- Holds 40 L of pesticide on a quadcopter, with room to slosh; vented, up to 0.05 bar. 200 a year.
- Datum: the machine's middle at the rails' top; y to the rear, z up.
- Room: between rails 380 apart, each with a buffer 12 thick at y -206; above them up to 480 wide. y from the front canopy at -288 to the battery at 172, but between the rails only to the battery's guides at 162.
- Four weighing seats, welded on below z = 38 at x ±196, y -222 and 96: pads 58 x 38, each with a cup 21 wide that rises 11.
- Filler ring: 228 outside, 199.6 spigot, on z = 170 at x -77, y -66.
- Outlet fitting: 25 mm pilot under z = -272, at y 2.
- Pumps below, a flow meter and a cover screw to welded-in bosses with 10 mm pilots: the pumps to four at x ±84, y -72 and -8 under the floor, the meter to two at x ±80, y -135, z -254 on the front slope, the cover to four at x ±80, z -204, two in front and two behind.
- Two 10 mm bleed pipes enter from below at x ±28, y -170, and must end above the liquid.
- Front hoses need a way up.

The rails leave a narrow belly, but the seats lie outside it. So the tank has a wide crown, 452 mm across, whose shoulder overhangs the rails and rests on the seats.

A hollow body with an inward shoulder and no core suits rotational moulding, and 200 a year suits its simple mould. The wall is an even 3 mm of HDPE, which stands the chemicals. Level edges are rounded by up to 9 mm, so that the powder fills them.

A channel 128 mm wide runs up the belly's front. It splits the liquid against sloshing, gives the hoses their way, and its roof at z = 22 takes the bleed pipes.

The flat rear wall would bulge, so four pockets, 3 to 7 mm deep, stiffen it. Dimples 24 mm wide and 12 mm deep clear the seats' cups, with room for the moulding's scatter.

The 200 mm mouth, the 25 mm outlet and twelve 10 mm pilot holes are cut after moulding.

CAD program (CadQuery, mm):

```python
"""Tank. Heights count from the ground; the brief's datum, the rails' top, is at z = 724."""

import math
import cadquery as cq

RAIL_END = 292
CELL_Y = (-222, 96)
CELL_BUTTON = (196, 14, 15)
TANK_WALL = 3
TANK_FLOOR, TANK_SHOULDER, TANK_TOP = 452, 762, 878
TANK_BELLY = [(TANK_FLOOR, 116, -100, 34, 34), (506, 134.6, -206.6, 138.6, 34), (536, 136.2, -208.2, 140.2, 34), (645, 172, -250, 153, 44), (TANK_SHOULDER + 30, 174, -254, 155, 44)]
TANK_CROWN = [(TANK_SHOULDER, 223, -268, 166, 46), (800, 226, -271, 168, 46), (838, 223, -268, 165, 46), (864, 202, -248, 144, 44), (TANK_TOP, 80, -212, 104, 24)]
TANK_SWEEP = (8, 26, 0.62)  # the crown's front and rear sweep back this far toward the corners; the rear stays straight for this share of its width
TANK_BROW = (0.28, 0.46, 0.07)  # the crown's front stands out in the middle: where it begins and ends to fall back, and how far, as shares of the half width
TANK_CHANNEL = (64, -110, 746, 18, 1)  # in the belly's front, against sloshing: half width, floor, roof, corner radius and draft
TANK_EDGE, TANK_LIP, TANK_CREASE = 9, 6, 2
TANK_POCKET, TANK_POCKET_X, TANK_POCKET_Z, TANK_POCKET_DEEP = 62, 48, (722, 648), 6  # stiffening pockets in the rear wall
NECK_AT = (-77, -66)
NECK_D = 228
NECK_TOP = 894
NECK_MOUTH = 200
DIMPLE_D, DIMPLE_DEEP, DIMPLE_DRAFT = 24, 12, 5  # room for each seat's cup and for the moulding's scatter
STANDPIPE_AT = (28, -170)
OUTLET_Y = 2
OUTLET_HOLE = 25
SHELL_DRAFT = 3
COVER_TOP = 532
COVER_SCREW = (80, 520)
PUMP_Y = -40
PUMP_SCREWS = (84, 32)
METER_AT = 0.33
METER_SCREW_X = 80
BOSS_HOLE = 10
SIDES, CORNERS = (1, -1), ((1, -1), (-1, -1), (1, 1), (-1, 1))
X = cq.Vector(1, 0, 0)
Z = cq.Vector(0, 0, 1)


def outline(corners, radius, z):
    """A level wire at height z through corners (x, y) that are rounded."""
    points = [cq.Vector(x, y, z) for x, y in corners]
    arcs = []
    for before, at, after in zip(points[-1:] + points[:-1], points, points[1:] + points[:1]):
        a, b = (before - at).normalized(), (after - at).normalized()
        angle = a.getAngle(b) / 2
        reach = radius / math.tan(angle)
        middle = at + (a + b).normalized() * (radius / math.sin(angle) - radius)
        arcs.append((at + a * reach, middle, at + b * reach))
    edges = []
    for arc, following in zip(arcs, arcs[1:] + arcs[:1]):
        edges += [cq.Edge.makeThreePointArc(*arc), cq.Edge.makeLine(arc[2], following[0])]
    return cq.Wire.assembleEdges(edges)


def mirrored(half):
    """The corners of an outline that is symmetric about its second axis."""
    return [*half, *[(-x, y) for x, y in reversed(half)]]


def tank_loft(rows, wall, crown=False):
    """A body through the rows' rounded outlines, with its level edges rounded, but for the crease at the pump cover's rim."""
    outlines = []
    for z, half, front, rear, corner in rows_inside(rows, wall):
        side = [(half, front), (half, rear)]
        if crown:
            side = [(TANK_BROW[0] * half, front - TANK_BROW[2] * half), (TANK_BROW[1] * half, front), (half, front + TANK_SWEEP[0]), (half, rear - TANK_SWEEP[1]), (TANK_SWEEP[2] * half, rear)]
        outlines.append(outline(mirrored(side), corner, z))
    body = cq.Solid.makeLoft(outlines, True)
    level = [e for e in body.Edges() if abs(e.startPoint().z - e.endPoint().z) < 1e-4]
    return body.fillet(TANK_EDGE - wall, [e for e in level if abs(e.startPoint().z - COVER_TOP) > 10])


def rows_inside(rows, wall):
    """The rows of the room that a wall of even thickness leaves."""

    def moved(column, sign):
        line = [cq.Vector(sign * row[column], row[0]) for row in rows]
        normals = [cq.Vector(0, 1), *(cq.Vector(a.y - b.y, b.x - a.x).normalized() for a, b in zip(line, line[1:])), cq.Vector(0, -1)]
        return [p + (m + n) * (wall / (1 + m.dot(n))) for p, m, n in zip(line, normals, normals[1:])]

    return [((f.y + r.y) / 2, s.x, -f.x, r.x, row[4] - wall) for s, f, r, row in zip(moved(1, 1), moved(2, -1), moved(3, 1), rows)]


def seam(body, tool):
    """The body's edges where the tool's faces meet the other faces."""
    own = cq.Compound.makeCompound(tool.Edges())

    def meets(edge):
        if edge.Length() < 0.01:
            return False
        middle = cq.Vertex.makeVertex(*edge.positionAt(0.5).toTuple())
        return middle.distance(tool) < 0.01 < middle.distance(own)

    return body.edges().filter(meets)


def tank_body(wall=0):
    """The tank's outside, or with a wall the room in it."""
    neck, lean, (half, floor, roof, corner, draft) = NECK_D / 2 - wall, math.radians(DIMPLE_DRAFT), TANK_CHANNEL
    dimple = DIMPLE_D / 2 + wall * math.tan(math.pi / 4 - lean / 2)

    pocket = (
        cq.Sketch()
        .push([(x, z) for x in (-TANK_POCKET_X, TANK_POCKET_X) for z in TANK_POCKET_Z])
        .rect(TANK_POCKET + 2.3 * wall, TANK_POCKET + 2.3 * wall)
        .reset()
        .vertices()
        .fillet(16 + 1.15 * wall)
    )
    pockets = (
        cq.Workplane("XZ", origin=(0, TANK_BELLY[-1][3] + 2, 0))
        .placeSketch(pocket)
        .extrude(TANK_POCKET_DEEP + 4 + wall, taper=30)
    )

    channel = (
        cq.Workplane("XY", origin=(0, 0, TANK_FLOOR))
        .moveTo(0, (floor + wall - RAIL_END) / 2)
        .rect(2 * (half + wall), floor + wall + RAIL_END)
        .extrude(roof + wall - TANK_FLOOR, taper=draft)
        .edges()
        .filter(lambda e: e.Center().z > TANK_FLOOR + 1 and e.Center().y > corner - RAIL_END)
        .fillet(corner + wall)
    )

    dimples = (
        cq.Workplane("XY", origin=(0, 0, TANK_SHOULDER + wall - 1))
        .pushPoints([(side * CELL_BUTTON[0], y) for side in SIDES for y in CELL_Y])
        .circle(dimple + math.tan(lean) * (DIMPLE_DEEP + 1))
        .extrude(DIMPLE_DEEP + 1, taper=DIMPLE_DRAFT)
        .faces(">Z")
        .edges()
        .fillet(2 + wall)
    )

    filler = (
        cq.Workplane("XY", origin=(*NECK_AT, TANK_TOP - 40))
        .circle(neck)
        .extrude(NECK_TOP - wall - TANK_TOP + 40)
        .faces(">Z")
        .edges()
        .fillet(6 - wall)
    )

    body = cq.Workplane(obj=tank_loft(TANK_BELLY, wall)).cut(channel)
    body = seam(body, channel.val()).fillet(TANK_LIP - wall)

    # the belly meets the crown's underside in that face's inner rim
    body = body.union(cq.Workplane(obj=tank_loft(TANK_CROWN, wall, True)))
    underside = body.faces("|Z").filter(lambda f: abs(f.Center().z - TANK_SHOULDER - wall) < 0.1).val()
    body = body.newObject(underside.innerWires()[0].Edges()).fillet(TANK_CREASE + wall)

    body = body.union(filler)
    body = seam(body, filler.val()).fillet(TANK_CREASE + wall)
    return body.cut(pockets).cut(dimples)


def band_place(x, z, end):
    """On the tank's front (end 2) or rear (end 3) band, where the pump cover lies against it: the point and the way out."""
    way, lean = 2 * end - 5, math.tan(math.radians(SHELL_DRAFT))
    return cq.Vector(x, TANK_BELLY[2][end] - way * (TANK_BELLY[2][0] - z) * lean, z), cq.Vector(0, way, -lean).normalized()


SLOPE = [cq.Vector(0, row[2], row[0]) for row in TANK_BELLY[:2]]
METER = SLOPE[0] + (SLOPE[1] - SLOPE[0]) * METER_AT
COVER_SEATS = [band_place(side * COVER_SCREW[0], COVER_SCREW[1], end) for end in (2, 3) for side in SIDES]
PUMP_SEATS = [(cq.Vector(a * PUMP_SCREWS[0], PUMP_Y + b * PUMP_SCREWS[1], TANK_FLOOR), Z * -1) for a, b in CORNERS]
METER_SEATS = [(METER + X * (side * METER_SCREW_X), X.cross(SLOPE[1] - SLOPE[0]).normalized()) for side in SIDES]
BOSS_SEATS = [*COVER_SEATS, *PUMP_SEATS, *METER_SEATS]
STANDPIPES = [(cq.Vector(side * STANDPIPE_AT[0], STANDPIPE_AT[1], TANK_CHANNEL[2]), Z * -1) for side in SIDES]

openings = [
    cq.Solid.makeCylinder(NECK_MOUTH / 2, 3 * TANK_WALL, cq.Vector(*NECK_AT, NECK_TOP - 2 * TANK_WALL), Z),
    cq.Solid.makeCylinder(OUTLET_HOLE / 2, 2 * TANK_WALL, cq.Vector(0, OUTLET_Y, TANK_FLOOR - 1), Z),
    *[cq.Solid.makeCylinder(BOSS_HOLE / 2, 3 * TANK_WALL, at - way * (2 * TANK_WALL), way) for at, way in BOSS_SEATS + STANDPIPES],
]

result = tank_body().cut(tank_body(TANK_WALL)).cut(cq.Workplane().newObject(openings))
```
